- A slot runs round a robot's base for its lidar, which needs a free view over the front 240 degrees. This part closes the rear 120 degrees.
- Datum: underside of the ABS lid that forms the slot's floor, z = 0, and the robot's axis.
- The lid is 3 mm thick. Over the rear 120 degrees its edge is set back to radius 256.9; elsewhere it reaches 260.
- Below: a shell of outer radius 260, ending at z = −0.5. Above: a collar whose rim starts at z = 20, outer radius 258.
- Two sensors with 20 × 8 mm faces look out 20 degrees to each side of the rear. Their line of sight crosses radius 260 at z = 12.8, falling at 25 degrees.
- Wiping and light knocks, spilled drinks.
- Needed: 120 a year.

The lid's set-back edge offers 538 mm of length and 3 mm of height, about 1,600 mm² for a bond. That is plenty for a light strip, so there are no screws to show. ABS on an ABS lid can be solvent cemented.

The strip is 3 mm thick with an outer radius of 260, flush with the shell below. It is 19.5 mm high and stops 0.5 mm under the collar. Being a plain arc, it is routed flat and rolled hot over a drum. A laser would melt the edges, and ABS gives off toxic fumes under it, hydrogen cyanide among them.

Each sensor gets a 24 × 9 mm window centred at z = 13, a little larger than its face. Only 2 mm of plastic remains above the windows, which is acceptable because nothing bears on that edge. A 14 mm round cut at each end lets the open slot finish in a curve; the tips above and below it are 2.75 mm high.

The part in FreeCAD (millimetres):

```python
"""Slot cover. Bonded to the lid's edge; the lidar slot ends round in it."""

import math
import FreeCAD as App
import Part
from FreeCAD import Vector

WALL = 3  # plastic skins
BASE_R = 260
BASE_Z1 = 244.5
LID_Z = BASE_Z1 + 0.5  # black floor of the lidar slot; it caps the shells, so that spills run off outside
SLOT_COVER_HALF, SLOT_COVER_H, SLOT_END_D = 60, 19.5, 14  # white skin that closes the lidar slot at the rear
CLIFF_WINDOW, CLIFF_WINDOW_Z = (24, 9), 258  # in it, for the rear cliff sensors
CLIFF_AT = 20
SIDES = (-1, 1)  # to each side of the robot's rear, which lies on +x here


def polar(r, degrees):
    return r * math.cos(math.radians(degrees)), r * math.sin(math.radians(degrees))


def curved(r0, r1, half, z0, z1):
    """Part of a tube about z, half degrees to each side of +x."""
    base, up = Vector(0, 0, z0), Vector(0, 0, 1)
    sector = Part.makeCylinder(r1, z1 - z0, base, up, 2 * half)
    block = sector.cut(Part.makeCylinder(r0, z1 - z0, base, up))
    return block.rotated(Vector(0, 0, 0), up, -half)


def radial(r, degrees, z):
    """A placement that faces outward from the z axis, with its y upward."""
    x_dir = Vector(*polar(1, degrees + 90), 0)
    z_dir = Vector(*polar(1, degrees), 0)
    return App.Placement(Vector(*polar(r, degrees), z), App.Rotation(x_dir, Vector(0, 0, 1), z_dir, "ZXY"))


def slot(length, width, z0, z1):
    """A block with round ends, length overall along x."""
    a, r = (length - width) / 2, width / 2
    outline = Part.Wire([
        Part.LineSegment(Vector(-a, -r, z0), Vector(a, -r, z0)).toShape(),
        Part.Arc(Vector(a, -r, z0), Vector(a + r, 0, z0), Vector(a, r, z0)).toShape(),
        Part.LineSegment(Vector(a, r, z0), Vector(-a, r, z0)).toShape(),
        Part.Arc(Vector(-a, r, z0), Vector(-a - r, 0, z0), Vector(-a, -r, z0)).toShape(),
    ])
    return Part.Face(outline).extrude(Vector(0, 0, z1 - z0))


cover = curved(BASE_R - WALL, BASE_R, SLOT_COVER_HALF, 0, SLOT_COVER_H)
slot_end = Part.makeCylinder(SLOT_END_D / 2, 4 * WALL, Vector(0, 0, -2 * WALL))
window = slot(*CLIFF_WINDOW, -2 * WALL, 2 * WALL)
for s in SIDES:
    cover = cover.cut(slot_end.transformed(radial(BASE_R, s * SLOT_COVER_HALF, SLOT_COVER_H / 2).toMatrix()))
    cover = cover.cut(window.transformed(radial(BASE_R, s * CLIFF_AT, CLIFF_WINDOW_Z - LID_Z).toMatrix()))

result = cover.removeSplitter()
Part.show(result)
```
